- Closes the cleaning-fluid tank of a window cleaning robot from below, carries it, and lets fluid out to two pumps.
- Datum: one corner of the tank's rectangle in plan (mm).
- Tank: ABS, open below, 66 x 46 outside, corner radius 5, walls 1.6. The joint must stay tight for life.
- Posts for 2.9 mm screws at (−5, 32), (71.5, 18) and (53, 51), all level with the floor's underside.
- Two hoses, 2.5 mm bore, come from below at (33, 22) and (33, 35).
- Inside, a cap with rounded ends, 22 x 9, covers both outlets. It has a small gate mark at one end.
- Load: the full tank, 85 g, stopped at 350 m/s² when a fall is caught: 30 N.
- 200,000 a year.

It must weld to an ABS tank, so it is ABS too, moulded as a 1.6 mm plate with everything on it.

Round the edge stands a tongue, 1.5 mm high and about 1 mm thick. It fits inside the tank's wall with 0.1 mm to spare and lines the two up for the weld. On a flat floor, ultrasound melts the wall's flat end unevenly and the joint can leak. So a pointed ridge, 0.4 mm high and 0.8 mm wide, runs all round under the middle of the wall and melts first. While the tank still stands on the ridge, the tongue reaches 1.1 mm into it.

Three lugs run out to the posts in the plane of the floor, with 3.2 mm holes. Between them they take the 30 N. Since the screws are outside the tank, none pierces it.

Two spigots, 3.4 mm across and 6 mm long, point down; the 2.5 mm hoses stretch over them. Each has a 1.4 mm bore. A ring 1 mm high, with 0.1 mm play all round, places the inner cap, and a gap in it leaves room for the gate mark.

The model, in build123d:

```python
"""Tank floor. The datum corner lies at x = 44, y = 56, and the floor's underside at z = 32.5."""

import math
from build123d import *

DRAFT = 0.75
HERE = [(0, 0)]
CLEAR_D = 3.2
TANK = (44, 110, 56, 102)
TANK_Z = 32.5
TANK_WALL = 1.6
TANK_SCREWS, TANK_OUTLETS = [(39, 88), (115.5, 74), (97, 107)], [(77, 78), (77, 91)]
PICKUP = (22, 9, 3.2)
BARB = 6


def rect(x0, x1, y0, y1, r=0):
    with BuildSketch() as sketch:
        with Locations(((x0 + x1) / 2, (y0 + y1) / 2)):
            Rectangle(abs(x1 - x0), abs(y1 - y0))
        if r:
            fillet(sketch.vertices(), r)
    return sketch.sketch


def plate(length, width, r=0):
    return rect(-length / 2, length / 2, -width / 2, width / 2, r)


def disc(d):
    with BuildSketch() as sketch:
        Circle(d / 2)
    return sketch.sketch


def oval(length, width):
    with BuildSketch() as sketch:
        SlotOverall(length, width)
    return sketch.sketch


def block(sketch, z0, z1, angle=DRAFT):
    """The sketch extruded from z0 to z1; it narrows toward z1 by the draft angle."""
    up = (0, 0, math.copysign(1, z1 - z0))
    with BuildPart() as part:
        extrude(Pos(0, 0, z0) * sketch, abs(z1 - z0), dir=up)
        if angle:
            draft([f for f in part.faces() if abs(f.normal_at().Z) < 0.5], Plane((0, 0, z0), z_dir=up), angle)
    return part.part


def placed(shape, at):
    return [(Pos(spot) if isinstance(spot, tuple) else spot) * shape for spot in at]


def rise(sketch, z0, z1, angle=DRAFT, at=HERE):
    add(placed(block(sketch, z0, z1, angle), at))


def sink(sketch, z0, z1, angle=DRAFT, at=HERE):
    add(placed(block(sketch, z0, z1, angle), at), mode=Mode.SUBTRACT)


PICKUP_AT = TANK_OUTLETS[0][0], (TANK_OUTLETS[0][1] + TANK_OUTLETS[1][1]) / 2
ALONG = Rot(0, 0, 90)


def tank_plan(inset=0.0):
    return rect(TANK[0] + inset, TANK[1] - inset, TANK[2] + inset, TANK[3] - inset, 5 - inset)


top = TANK_Z + TANK_WALL
with BuildPart() as part:
    rise(tank_plan(), TANK_Z, top, 0)
    for x, y in TANK_SCREWS:
        inner = (min(max(x, TANK[0] + 2), TANK[1] - 2), min(y, TANK[3] - 2))
        rise(rect(min(x, inner[0]) - 3.6, max(x, inner[0]) + 3.6, min(y, inner[1]) - 3.6, max(y, inner[1]) + 3.6, 3), TANK_Z, top, 0)
    add(block(tank_plan(TANK_WALL + 0.1), top, top + 1.5, 3) - block(tank_plan(TANK_WALL + 1.2), top, top + 2, 0))  # tongue of the weld
    add(block(tank_plan(TANK_WALL / 2 - 0.4), top, top + 0.4, 43) - block(tank_plan(TANK_WALL / 2 + 0.4), top, top + 0.5, -43))  # ridge that the ultrasound melts, 0.05 wide at its tip
    rise(oval(PICKUP[0] + 2.6, PICKUP[1] + 2.6) - oval(PICKUP[0] + 0.2, PICKUP[1] + 0.2), top, top + 1, 0, [Pos(PICKUP_AT) * ALONG])  # it locates the pickup
    sink(plate(3, 3), top, top + 1, 0, [(PICKUP_AT[0], PICKUP_AT[1] + PICKUP[0] / 2)])  # a gap for the vestige of the pickup's gate
    rise(disc(3.4), TANK_Z, TANK_Z - BARB, 1, TANK_OUTLETS)
    sink(disc(1.4), top, TANK_Z - BARB, 0, TANK_OUTLETS)
    sink(disc(CLEAR_D), TANK_Z, top, 0, TANK_SCREWS)

result = part.part
```
